In an artificial spine this piece is the joint between the two lowest vertebrae, and the spring that brings the upper one back.

- Lies between round end plates, 48 mm across below and 47 above. Their middles are 11 mm apart, and they open toward the front by 12°.
- Each plate has two pegs 1.6 mm high on its fore-and-aft line: 5 mm across, 8 mm in front of the centre, and 3.5 mm across, 8 mm behind it.
- Must give 6.75° forward, 6° to each side and 4° of twist, and return.
- It can't be put in the wrong way round.
- It is buried in soft foam afterwards and can't be reached again.
- One a year.

A ball joint would allow these angles but wouldn't return, so the joint is a solid piece of firm polyurethane foam, bonded to both plates.

The plates open by 12°, so each face slopes 6° from the mid-plane. That makes a wedge 11 mm thick in the middle, 15.8 at the front and 6.2 at the back. At 46 mm across, it stays half a millimetre inside the edge of the smaller plate.

Two holes, 5 and 3.5 mm, go right through, which is simpler to punch than four shallow pockets. Being unequal, they fit the pegs only with the thick side in front.

The thin back edge works hardest. At 6.75° it opens by 23 x tan 6.75° = 2.7 mm, a stretch of about 44%, while the front is squeezed by 17%. Foam and bond need a test at that angle, since neither can be repaired later.

CAD program (FreeCAD, mm):

```python
"""Disc L4L5."""

import math
import FreeCAD as App
import Part
from FreeCAD import Vector

SPINE = {  # diameter, height, lean backward, thickness of the disc above; an adult's sizes
    "L5": (48, 26, -21, 11), "L4": (47, 26, -9, 11),
}
DISCS = {"L4L5": ("L5", "L4")}
PEGS = {-8: 5, 8: 3.5}


def pegs(place, height):
    """The pair of pegs that stands on a face, or the holes for it."""
    return [Part.makeCylinder(diameter / 2, height, place + Vector(x, 0, 0)) for x, diameter in PEGS.items()]


def disc_sizes(name):
    """Diameter, thickness in the middle, and the slope of each face."""
    lower, upper = DISCS[name]
    return SPINE[upper][0] - 1, SPINE[lower][3], (SPINE[upper][2] - SPINE[lower][2]) / 2


def make_disc(name):
    diameter, thickness, slope = disc_sizes(name)
    disc = Part.makeCylinder(diameter / 2, 3 * thickness, Vector(0, 0, -1.5 * thickness))

    # wedge between the two sloping faces, wider than the disc
    rise = diameter * math.tan(math.radians(slope))
    thick = thickness / 2 + rise
    thin = thickness / 2 - rise
    profile = Part.makePolygon([
        Vector(-diameter, -diameter, -thick),
        Vector(diameter, -diameter, -thin),
        Vector(diameter, -diameter, thin),
        Vector(-diameter, -diameter, thick),
        Vector(-diameter, -diameter, -thick),
    ])
    wedge = Part.Face(profile).extrude(Vector(0, 2 * diameter, 0))

    disc = disc.common(wedge)
    return disc.cut(pegs(Vector(0, 0, -thickness), 2 * thickness))


result = make_disc("L4L5")
Part.show(result)
```
